Between the steel yokes of one or two pilot coils and the circuit board above them, each valve of a pneumatic terminal needs an insulating layer that also takes the force of its override buttons. Measured from the yokes' tops and the front coil's axis, with the second axis 15 mm behind: 2.9 mm armatures rise 0.24 mm on each axis; 2 mm coil posts stand 2.75 mm to either side and 3.8 mm behind it, with wire wraps up to 1.0 mm high that reach in to 1.3 mm from the centre line; a pin header begins 22.6 mm back, and the room is 8.3 mm wide. On each axis a 1.7 mm spring passes through to the armature, and a 2.8 mm spring of 0.32 mm wire stands on this part with 4.9 N; allow a 50 N screwdriver push through the button's 4.6 mm skirt, and 120,000 pieces a year.

The wire wraps set the thickness: they rise 1.0 mm, so 1.2 mm keeps the board 0.2 mm clear of them. One plate, 7.8 x 25.5 mm, serves both coils and ends 1.1 mm before the header.

It is injection moulded in PA6, which insulates and is tough enough for a screwdriver's push. All openings face up or down, so a two-plate mould is enough.

On each axis a 2.0 mm hole passes the inner spring and still leaves a full seat for the outer one, whose inside is 2.16 mm. Underneath, a recess 3.5 mm wide and 0.5 mm deep gives the armature 0.26 mm of free height. The 0.7 mm left above it carries the outer spring. A push on the button goes down outside the recess, through 7.0 mm²: 50 / 7.0 = 7 MPa.

The notches for the posts are 2.2 mm wide and open at the sides, since a closed hole would leave a web of only 0.05 mm. They reach in to 1.1 mm from the middle, to clear the wires.

The part in CadQuery (millimetres):

```python
"""Board spacer. Insulates the valve board from the yokes, seats the buttons' springs, and passes a push on a button into the yokes.

The part's underside, z = 0, lies on the yokes' tops. y runs back from the valve's front end, 62.5 mm ahead of the front coil's axis.
The heights among the constants count from the valve's foot, 26.5 mm below the yokes' tops.
"""

import cadquery as cq

PILOT_YS = (62.5, 77.5)
FLOOR_H = 11
LIFT = 0.2
POLE_Z = 19
REST_GAP = 0.04  # left between the armature and its core when the coil has pulled in
ARMATURE_D, ARMATURE_L, ARMATURE_Z, ARMATURE_CUP = 2.9, 7.5, POLE_Z + LIFT + REST_GAP, (1.9, 1.5)
CASE_FLOOR = 1
YOKE_Z = FLOOR_H + CASE_FLOOR
YOKE_H = 14.5
COIL_POST_D = 2
COIL_PINS = [(x, 3.8) for x in (-2.75, 2.75)]
SPACER_T, VALVE_BOARD_T = 1.2, 0.8
VALVE_BOARD_Z = YOKE_Z + YOKE_H + SPACER_T
PUSH = 2
SKIRT_DEPTH = 1.8
BUTTON_Z = VALVE_BOARD_Z + VALVE_BOARD_T + PUSH  # pushed, it stands on the board
PUSHER_Z = ARMATURE_Z + ARMATURE_L - ARMATURE_CUP[1]
PUSHER_SPRING = (0.2, 1.7, BUTTON_Z + SKIRT_DEPTH - PUSHER_Z)  # wire, outside diameter, and length from armature to button
VALVE_BOARD = (-3.9, 3.9, 58.5, 87.3)

pilots = [(0, y) for y in PILOT_YS]
slot_w = COIL_POST_D + 0.2
slot_l = (2 - 0.8) * COIL_PINS[1][0] + slot_w

spacer = (
    cq.Workplane("XY")
    .moveTo(0, VALVE_BOARD[2] + 25.5 / 2)
    .rect(2 * VALVE_BOARD[1], 25.5)
    .extrude(SPACER_T)
    .pushPoints(pilots)
    .circle(PUSHER_SPRING[1] / 2 + 0.15)
    .cutThruAll()
    .pushPoints([((0.8 + 2) / 2 * x, y + dy) for y in PILOT_YS for x, dy in COIL_PINS])
    .slot2D(slot_l, slot_w)
    .cutThruAll()
    .pushPoints(pilots)
    .circle((ARMATURE_D + 0.6) / 2)
    .cutBlind(0.5)
)

result = spacer
```
